This shaft carries the blade of a mitre saw at 4,780 rpm and takes its torque from a gear. Measured from the blade's mid-plane toward the gear, two blade flanges with 15 mm holes, 12.1 mm across their flats, fill −5.75 to 8.5 mm, and a left-hand M8 × 15 bolt clamps them from the outer end; then follow a 15 × 32 × 9 mm ball bearing from 8.5 mm, a gear 9 mm wide with a 12 mm bore and a round-ended 4 × 4 × 8 mm key from 19 mm, and an 8 × 16 × 5 mm bearing from 29 mm. Cutting takes up to 2 N m, but tightening the bolt with the gears locked puts 10 N m through the shaft, and 20,000 a year are needed.

The neighbours set the diameters, stepping down from 15 to 12 and 8 mm so that everything slides on from its own end. Between bearing and gear I leave a 19 mm collar, 1.5 mm wide. The bolt pulls flanges, blade and the bearing's inner ring against it as one stack.

At the small bearing the inner ring is only about 10.5 mm across, so a 12 mm step that ran right up to 29 mm would rub on the bearing's standing seal. I therefore turn the last 1 mm, from 28 to 29 mm, down to a 10 mm shoulder, which meets the inner ring alone; the gear ends at 28 mm and keeps its whole seat.

The outer end stops at −5 mm, 0.75 mm inside the flange's face, so the bolt clamps the flange and not the shaft. Two flats, 12 mm apart, drive both flanges and leave 2 mm of steel outside the M8 thread. They run 0.5 mm under the bearing, so the inner flange can seat fully.

The keyway is the hard-worked spot. At 10 N m its flank takes about 2,200 N on 4 × 2.2 mm, or 250 MPa, so I use 42CrMo4. The shaft is turned from both ends, milled for flats and keyway, and ground where the bearings and the gear sit.

CAD program (CadQuery, mm):

```python
"""Spindle."""

import cadquery as cq

GEAR_Z = 19
GEAR_W = 9
PITCH = {3: 0.5, 4: 0.7, 5: 0.8, 6: 1, 8: 1.25}


def drill(d, depth):
    """Threads are drawn at their major diameter, above the tapping drill's hole."""
    pitch = PITCH[d]
    r, deep = (d - pitch) / 2, depth + 2 * pitch
    section = [(0, -0.5), (d / 2, -0.5), (d / 2, depth), (r, depth), (r, deep), (0, deep + 0.6 * r)]
    return cq.Workplane("XZ").polyline(section).close().revolve(360, (0, 0), (0, 1))


def make_key(width, length):
    return cq.Workplane("YZ", origin=(0, 0, length / 2)).slot2D(length, width, 90).extrude(width)


BEARING_Z = 8.5
SMALL_BEARING_Z = GEAR_Z + GEAR_W + 1
SMALL_BEARING_W = 5
FLATS = 12
SPINDLE_NOSE = -5
KEY_LENGTH = 8
FLATS_END = BEARING_Z + 0.5
SPINDLE_END = SMALL_BEARING_Z + SMALL_BEARING_W - 0.2
SPINDLE_STEPS = [(15, SPINDLE_NOSE, BEARING_Z + 9), (19, BEARING_Z + 9, GEAR_Z), (12, GEAR_Z, GEAR_Z + GEAR_W),
                 (10, GEAR_Z + GEAR_W, SMALL_BEARING_Z), (8, SMALL_BEARING_Z, SPINDLE_END)]  # the 10 mm shoulder clears the seal of the small bearing
SPINDLE_THREAD = (8, 17)  # diameter, depth
KEY_Z, KEY_FLOOR = GEAR_Z + (GEAR_W - KEY_LENGTH) / 2, 3.5

result = cq.Workplane("XY")
for d, z0, z1 in SPINDLE_STEPS:
    result = result.union(cq.Workplane("XY", origin=(0, 0, z0)).circle(d / 2).extrude(z1 - z0))

flats = (
    cq.Workplane("XY", origin=(0, 0, SPINDLE_NOSE))
    .pushPoints([(0, -(FLATS + 3) / 2), (0, (FLATS + 3) / 2)])
    .rect(18, 3)
    .extrude(FLATS_END - SPINDLE_NOSE)
)
result = (
    result.cut(flats)
    .cut(make_key(4, KEY_LENGTH).translate((KEY_FLOOR, 0, KEY_Z)))  # DIN 6885
    .cut(drill(*SPINDLE_THREAD).translate((0, 0, SPINDLE_NOSE)))
)
```
